- Sets the height of a tug's cart hook. It sits between the towing arm and the hook.
- Datum: the arm's centre line, 202 mm above the floor.
- Arm: box section 40 wide and 65 high, which ends square against this part.
- Hook: a flat plate with four M8 threads, 62 across and 17 up. Its fingers' top is 31 mm below the lower pair. Screws come from the arm's side, with washers 14.8 mm across.
- The fingers must reach cart rails whose undersides lie 82 mm below to 38 mm above the datum, in steps under 20 mm.
- The fingers' upturned tips stand 34 mm above their top. The worst pull is 600 N, level, at those tips.
- Dry indoor use; 500 a year.

Rows of holes are the simplest lock that can't slip. The pitch is 17 mm, the same as the hook's own, so any two neighbouring rows take its four screws. Eleven rows give ten settings: the fingers reach from 96 mm below the datum to 57 above.

The plate is 6 mm S235, 86 wide and 200 high, laser-cut and welded to the arm's end. The holes are 9 mm, with 8 mm of metal between rows. Their columns lie 31 mm from the centre, so a washer stays 3.6 mm clear of the arm's side and leaves room for the weld.

At the top setting the pull can act 91 mm above the datum. The first row beyond the arm is at 37 mm, where the net section is 68 mm wide: 600 × 54 / 408 mm³ is about 80 MPa, a third of yield. Corners are rounded by 6 mm, and it is powder coated with the arm.

CAD program (FreeCAD, mm):

```python
"""Height plate."""

import FreeCAD as App
import Part
from FreeCAD import Vector

PLATE = 6
CLEAR = {3: 3.4, 4: 4.5, 5: 5.5, 6: 6.6, 8: 9, 10: 11}  # clearance holes
ARM_END = -284
HOOK_X = ARM_END - PLATE
HOOK_PITCH = 17
HOOK_ROWS = 11
HOOK_ROW_Z = -65
HOOK_SCREW_Y = 31
HEIGHT_W = 86

HOOK_SPAN = (HOOK_ROWS - 1) * HOOK_PITCH

plate = Part.makeBox(
    PLATE,
    HEIGHT_W,
    HOOK_SPAN + 2 * 15,
    Vector(HOOK_X, -HEIGHT_W / 2, HOOK_ROW_Z - 15),
)
corners = [e for e in plate.Edges if e.BoundBox.XLength > PLATE / 2]
plate = plate.makeFillet(6, corners)

holes = [
    Part.makeCylinder(
        CLEAR[8] / 2,
        PLATE + 2,
        Vector(HOOK_X - 1, y, HOOK_ROW_Z + row * HOOK_PITCH),
        Vector(1, 0, 0),
    )
    for y in (-HOOK_SCREW_Y, HOOK_SCREW_Y)
    for row in range(HOOK_ROWS)
]

result = plate.cut(Part.makeCompound(holes))
Part.show(result)
```
